A vibrating feeder hangs out from the end plate of a bucket elevator on a sheet-metal channel, and one of these parts inside each of the channel's cheeks ties it to the plate. The cheek runs up to the plate, is 3 mm thick and has four 9 mm holes, 31 and 61 mm out from the plate and 22.5 mm above and below a common middle, for M8 x 16 bolts with 2 mm lock washers, put in from outside; the bend to the channel's deck begins 50 mm above that middle. Feeder and product weigh 38 x 9.81 + 200 = 573 N, taken at the middle of the mounts, 152 mm from the plate, and shared by two parts, and shake at 50 Hz on rubber mounts; 400 parts are needed a year, for dry surroundings.

The lug must pass an overhanging load into the end plate and take four bolts that go in from outside. It is a flat plate of stainless 304, laser-cut, tapped M8 and welded to the end plate by one edge.

The thickness of 8 mm is there for the threads. The bolts reach 16 - 2 - 3 = 11 mm inward, so they fill the whole thickness, and no nut has to be held inside the channel.

The welded edge is 85 mm high, because height resists the overhang best; its rounded corners leave 85 - 2 x 3 = 79 mm to weld. The weld is a fillet on the inner face only, 3 mm in the throat, because the cheek runs up to the plate along the outer face, and a bead there would hold the channel off. Each lug carries 287 N at 152 mm, and the weld sees 287 x 152 / (3 x 79² / 6) = 14 MPa. That leaves plenty for the shaking. The top still ends 8 mm below the channel's bend, so the lug lies flat on the cheek.

It reaches 80 mm out, 19 mm past the outer holes. The holes are even about mid-height, so the same part, turned over, fits the other cheek.

CAD program (build123d, mm):

```python
"""Bracket lug. Its origin is the middle of the face that lies on the cheek, 40 mm out from the end plate; x runs away from the end plate, y along the welded edge and z into the channel."""

from build123d import *

END_T = 4
BASE_RIGHT = 950
DECK_X = BASE_RIGHT + END_T
BRACKET_BOLTS = [(x, z) for x in (985, 1015) for z in (160, 205)]
BRACKET_LUG = (80, 85, 8)


def drilled_plate(length, width, t, holes=(), d=0, corner=3):
    with BuildPart() as plate:
        with BuildSketch():
            RectangleRounded(length, width, corner)
            if holes:
                with Locations(*holes):
                    Circle(d / 2, mode=Mode.SUBTRACT)
        extrude(amount=t)
    return plate.part


BRACKET_LUG_AT = (DECK_X + BRACKET_LUG[0] / 2, sum(z for _, z in BRACKET_BOLTS) / 4)

result = drilled_plate(*BRACKET_LUG, [(x - BRACKET_LUG_AT[0], z - BRACKET_LUG_AT[1]) for x, z in BRACKET_BOLTS], 8)
```
